Four gears in each robot's oil-filled gear case are held endways by an M6 screw in the end of their shaft. Design one washer for all four. Three gears sit on 19 mm motor shafts; their seat ends 1 mm beyond the shaft, and in two of them it lies at the bottom of a 26 mm bore. The fourth sits on a 15 mm shaft, flush with its end. There the case wall is close: from the gear's face to the floor of a 28 mm pocket it is 12 mm, which the washer shares with a screw head 6 high and 10 across. The shafts turn at up to 4,500 rpm. 1,600 a year.

One size can serve all four places. The 26 mm bore limits the diameter, so I take 25. On a 19 mm gear bore that leaves a ring about 3 mm wide to press on, and on the 15 mm one 5 mm.

The washer has to bridge the gap from the screw head to the gear's seat, so a thin stamped one would dish. At 4 mm it is stiff, and at the tight place 4 + 6 of the 12 mm are used, with 2 left to the pocket's floor.

C45 bar, turned, drilled 6.6 for the M6 and parted off. It is plain and symmetrical, so it can't go on the wrong way round, and at speed it stays in balance. In oil it needs no coating.

CAD program (CadQuery, mm):

```python
"""Pinion washer."""

import cadquery as cq

CLEARANCE = {3: 3.4, 4: 4.5, 5: 5.5, 6: 6.6, 8: 9, 10: 11, 12: 13.5, 16: 17.5, 24: 26}
PINION_WASHER = (25, 4)

d = PINION_WASHER[0]
z1 = PINION_WASHER[1]
bore = CLEARANCE[6]

result = cq.Workplane("XY").circle(d / 2).circle(bore / 2).extrude(z1)
```
